House the rotor and field of a 24 V motor and return the magnets' flux, 0.305 mWb a pole, with help from a 0.91 mm steel ring that springs onto a 35.8 mm diameter. From the motor's mounting face, the gearbox offers a 13.1 mm bore 5.6 mm deep, its near edge chamfered 0.6 mm, and two M3 screws, 25 mm apart, that enter 3.9 mm; a 10.53 × 4 mm bush starts 4.5 mm ahead; behind lie the ring from 4.2 to 37.5 mm, two 135 degree magnets, 33.3 mm across, from 5.7 to 39.7 mm, centred square to the screws' line with a wedging spring in one gap, a 34.44 × 0.91 mm rear plate from 54.89 mm, and, opposite the spring, a brush holder's 2.8 mm key from 53.69 mm. Stall torque is 0.32 N m, the space 42 mm round and dry, and yearly need 50,000.

One deep-drawn shell of DC01, zinc plated, can hold bush, magnets and rear plate and also carry flux. Half a pole's flux returns each way. The 1.21 mm wall alone would see 0.153 mWb / (1.21 × 34 mm²) = 3.7 T; with the ring it is about 2.1 T, still saturated.

The 13 mm neck centres the motor and takes the bush in a 10.49 mm seat. This seat and the 34.4 mm mouth are cut in one chucking, which keeps the rotor central. The plate goes in 0.04 mm tight, down on a 0.5 mm step, and four bits of the 0.6 mm rim are driven in over it.

Eight stops, half-sheared 0.7 mm inward, place the magnets: four at their front ends, four in the gap opposite the spring. A 3 mm notch on that side takes the key, so the brushes are timed to the field.

Collars 0.9 mm high lengthen the two M3 threads to 2.1 mm, about four turns.

CAD program (FreeCAD, mm):

```python
"""Can."""

from math import cos, radians, sin
import FreeCAD as App
import Part
from FreeCAD import Vector

M3 = 3
TIGHT = 0.02
CASE_D, FLANGE_L, RING_L, ADAPTER_L = 36, 8.2, 20, 4.1
MOTOR_SCREW_R = 12.5
CAN_D, CAN_L, CAN_CORNER = 35.8, 57, 3.2
CAN_T = 1.21  # 18 gauge
BOSS_D, BOSS_L, BOSS_FILLET = 13, 4.5, 0.6
THREAD_COLLAR_D, THREAD_COLLAR_L = 3.7, 0.9  # as much as the hole's own metal gives: four turns of thread, tightened to 0.6 N m
MOUTH_D, MOUTH_L = 35.6, 3.3
MOUTH_BORE, RIM_L = 34.4, 1.2  # the rear plate is pressed into this bore, down on its steel step
KEY_NOTCH = 3
KEY_NOTCH_L = 3.5
STOP_ARC, STOP_DEPTH, SIDE_STOP_L, END_STOP_L = 10, 0.7, 4, 1.4  # half-sheared from the wall, under the flux ring
STAKE_ANGLE, STAKE_W, STAKE_DEPTH = 45, 2.2, 0.7
PLATE_T = 0.91
BUSH_D = 10.53
MAGNET_L = 34
MAGNET_ARC = 135
CORE_L = 30
CORE_SETBACK = 7.7
ADAPTER_Z = FLANGE_L + RING_L
MOTOR_Z = ADAPTER_Z + ADAPTER_L
CORE_Z = MOTOR_Z + CORE_SETBACK
MAGNET_Z = CORE_Z + (CORE_L - MAGNET_L) / 2
SEAT_L = RIM_L + PLATE_T
CAN_BORE = CAN_D - 2 * CAN_T
BUSH_SEAT = BUSH_D - 2 * TIGHT

ORIGIN = Vector(0, 0, 0)
Z_AXIS = Vector(0, 0, 1)


def polar(r, angle):
    return r * cos(radians(angle)), r * sin(radians(angle))


def sector(inner_r, outer_r, angle, length):
    """Part of an annulus about +x."""
    outer = Part.makeCylinder(outer_r, length, ORIGIN, Z_AXIS, angle)
    ring = outer.cut(Part.makeCylinder(inner_r, length))
    return ring.rotated(ORIGIN, Z_AXIS, -angle / 2)


def tube(outer_d, inner_d, length):
    return Part.makeCylinder(outer_d / 2, length).cut(Part.makeCylinder(inner_d / 2, length))


def lines(*points):
    return Part.makePolygon([Vector(x, 0, z) for x, z in points]).Edges


def arc(x, z, r, start, end):
    points = []
    for angle in (start, (start + end) / 2, end):
        dx, dz = polar(r, angle)
        points.append(Vector(x + dx, 0, z + dz))
    return [Part.Arc(*points).toShape()]


def can_section():
    """Half section of the can: a flat end on z = 0, a neck toward -z that takes a bush, and the side wall toward +z."""
    r = CAN_D / 2
    bore_r = BUSH_SEAT / 2
    neck_r = BOSS_D / 2
    lip_r = BOSS_FILLET + CAN_T
    corner_x = r - CAN_CORNER
    edges = lines((bore_r, -BOSS_FILLET), (bore_r, -BOSS_L), (neck_r, -BOSS_L), (neck_r, -BOSS_FILLET))
    edges += arc(neck_r + BOSS_FILLET, -BOSS_FILLET, BOSS_FILLET, 180, 90)
    edges += lines((neck_r + BOSS_FILLET, 0), (corner_x, 0))
    edges += arc(corner_x, CAN_CORNER, CAN_CORNER, -90, 0)
    edges += lines((r, CAN_CORNER), (r, CAN_L), (r - CAN_T, CAN_L), (r - CAN_T, CAN_CORNER))
    edges += arc(corner_x, CAN_CORNER, CAN_CORNER - CAN_T, 0, -90)
    edges += lines((corner_x, CAN_T), (bore_r + lip_r, CAN_T))
    edges += arc(bore_r + lip_r, -BOSS_FILLET, lip_r, 90, 180)
    return Part.Face(Part.Wire(edges))


MAGNET_STOPS = [(MAGNET_Z - END_STOP_L, 45 + 90 * k, END_STOP_L) for k in range(4)] + [
    (z, hand * (180 - MAGNET_ARC - STOP_ARC) / 2, SIDE_STOP_L)
    for z in (MAGNET_Z + SIDE_STOP_L, MAGNET_Z + MAGNET_L - 2 * SIDE_STOP_L) for hand in (-1, 1)]
staked = True

can = can_section().revolve(ORIGIN, Z_AXIS, 360)
can = can.cut(tube(CASE_D, MOUTH_D, MOUTH_L).translated(Vector(0, 0, CAN_L - MOUTH_L)))
can = can.cut(Part.makeCylinder(MOUTH_BORE / 2, SEAT_L, Vector(0, 0, CAN_L - SEAT_L)))
can = can.cut(Part.makeBox(CAN_D, KEY_NOTCH, KEY_NOTCH_L, Vector(0, -KEY_NOTCH / 2, CAN_L - KEY_NOTCH_L)))
for x in (MOTOR_SCREW_R, -MOTOR_SCREW_R):
    can = can.fuse(Part.makeCylinder(THREAD_COLLAR_D / 2, CAN_T + THREAD_COLLAR_L, Vector(x, 0, 0)))
    can = can.cut(Part.makeCylinder(M3 / 2, 2 * CAN_CORNER, Vector(x, 0, -CAN_CORNER)))
can = can.removeSplitter()
if staked:
    for z, turn, length in MAGNET_STOPS:
        place = App.Placement(Vector(0, 0, z - MOTOR_Z), App.Rotation(Z_AXIS, turn)).toMatrix()
        stop = sector(CAN_BORE / 2 - STOP_DEPTH, CAN_D / 2 - STOP_DEPTH, STOP_ARC, length)
        recess = sector(CAN_D / 2 - STOP_DEPTH, CASE_D, STOP_ARC, length)
        can = can.fuse(stop.transformed(place)).cut(recess.transformed(place))
    lug_t = RIM_L - STAKE_DEPTH  # four bits of the rim are driven in over the rear plate
    reach = STAKE_DEPTH * (MOUTH_D - MOUTH_BORE) / 2 / lug_t
    lug_x = MOUTH_BORE / 2 - reach
    lug = Part.makeBox(reach + 0.2, STAKE_W, lug_t, Vector(lug_x, -STAKE_W / 2, CAN_L - RIM_L))
    dent = Part.makeBox(3 * reach, STAKE_W, STAKE_DEPTH, Vector(lug_x, -STAKE_W / 2, CAN_L - STAKE_DEPTH))
    for k in range(4):
        angle = STAKE_ANGLE + 90 * k
        can = can.fuse(lug.rotated(ORIGIN, Z_AXIS, angle))
        can = can.cut(dent.rotated(ORIGIN, Z_AXIS, angle))

result = can.removeSplitter()
Part.show(result)
```
